Nine removable plate racks stand at 40° steps on a platter. This is a rack's bottom plate.

Datum: platter's top face, 200 mm from its axis; x outward.
- Locating key on the platter: 96 x 12 x 9 mm, centred at x −13, square corners, top edges chamfered 2.5 mm. A rack set down 4 mm aside must still find it
- A sprung 3 mm ball in the key's inner end, 4 mm up, must hold the rack down
- A 4 mm pin at (35, 22), 6 mm high, must keep a reversed rack from seating
- Side sheets 87 mm apart: M3 screws at x −40, 0 and 40. Back strip at x −80: M3 at y ±7. All 4 mm up
- Height limit 15 mm
- Full rack 34 N; lifted out by hand between its neighbours
- Autoclave 121 °C, dry oven 160 °C
- 900 a year

Heat and steam rule out most plastics here, so the foot is milled from 6061-T6 and anodised. It is 8 mm thick, which leaves 2.5 mm of metal above and below the M3 threads in its edges.

The key's slot is 96.3 x 12.2 mm. Its lower edge has a 1.5 mm chamfer, which with the key's 2.5 mm catches a rack 4 mm aside. A cutter leaves round corners where the key has square ones, so 6 mm holes relieve them.

The ball rests on the rim of a 2.4 mm hole and sinks in 1.5 − √(1.5² − 1.2²) = 0.6 mm. A drill cannot work inside the slot, so this hole comes through from the back end.

A blind hole, 7 mm wide and 6.5 mm deep, clears the pin. Turned round, the foot meets the pin with solid metal and stands 6 mm high.

Toward the axis the plate narrows from 87 to 66 mm. At full width, neighbouring feet would pass within 0.4 mm and catch when lifted.

CAD program (CadQuery, mm):

```python
"""Stacker foot."""

import cadquery as cq

PITCH = {2: 0.4, 2.5: 0.45, 3: 0.5, 4: 0.7, 5: 0.8, 6: 1, 8: 1.25, 10: 1.5, 12: 1.75, 16: 2}

KEY = (96, 12, 9)
KEY_X = -13
SLOT_LEAD = 1.5
KEY_SLOT, KEY_RELIEF = (KEY[0] + 0.3, KEY[1] + 0.2), 6
KEY_PIN_AT = (35, 22)
KEY_PIN_HOLE = (7, 6.5)
CATCH_Z = 4
CATCH_SEAT = 2.4
STACKER_W = 87
STACKER_FRONT = 50
STACKER_BACK = -80
END_T = 8
TAIL_W = 66
SIDE_SCREWS = [(x, END_T / 2) for x in (-40, 0, 40)]
BACK_SCREWS = [(y, END_T / 2) for y in (-7, 7)]


def tapped(face, points, d, depth):
    thread = face.pushPoints(points).circle(d / 2).extrude(depth)
    core = face.pushPoints(points).circle(round(d - PITCH[d], 2) / 2).extrude(depth + 2 * PITCH[d])
    return thread.union(core)


def end_plate():
    half = [(STACKER_BACK, TAIL_W / 2), (-STACKER_FRONT, STACKER_W / 2), (STACKER_FRONT, STACKER_W / 2)]
    plate = cq.Workplane("XY").polyline([(x, -y) for x, y in half] + half[::-1]).close().extrude(END_T)
    sides = tapped(cq.Workplane("XZ", origin=(0, STACKER_W / 2, 0)), SIDE_SCREWS, 3, 6.5)
    back = tapped(cq.Workplane("YZ", origin=(STACKER_BACK, 0, 0)), BACK_SCREWS, 3, 6.5)
    return plate.cut(sides).cut(sides.mirror("XZ")).cut(back)


key_slot = cq.Workplane("XY").center(KEY_X, 0).rect(*KEY_SLOT).extrude(END_T)
slot_mouth = cq.selectors.BoxSelector(
    (KEY_X - KEY_SLOT[0] / 2 - 1, -KEY_SLOT[1] / 2 - 1, -1),
    (KEY_X + KEY_SLOT[0] / 2 + 1, KEY_SLOT[1] / 2 + 1, 1),
)
foot = end_plate().cut(key_slot).faces("<Z").edges(slot_mouth).chamfer(SLOT_LEAD)

reliefs = cq.Workplane("XY").center(KEY_X, 0).rarray(*KEY_SLOT, 2, 2).circle(KEY_RELIEF / 2).extrude(END_T)
key_pin = cq.Workplane("XY").center(*KEY_PIN_AT).circle(KEY_PIN_HOLE[0] / 2).extrude(KEY_PIN_HOLE[1])
catch = (
    cq.Workplane("YZ", origin=(STACKER_BACK, 0, CATCH_Z))
    .circle(CATCH_SEAT / 2)
    .extrude(KEY_X - STACKER_BACK)
)

result = foot.cut(reliefs).cut(key_pin).cut(catch)
```
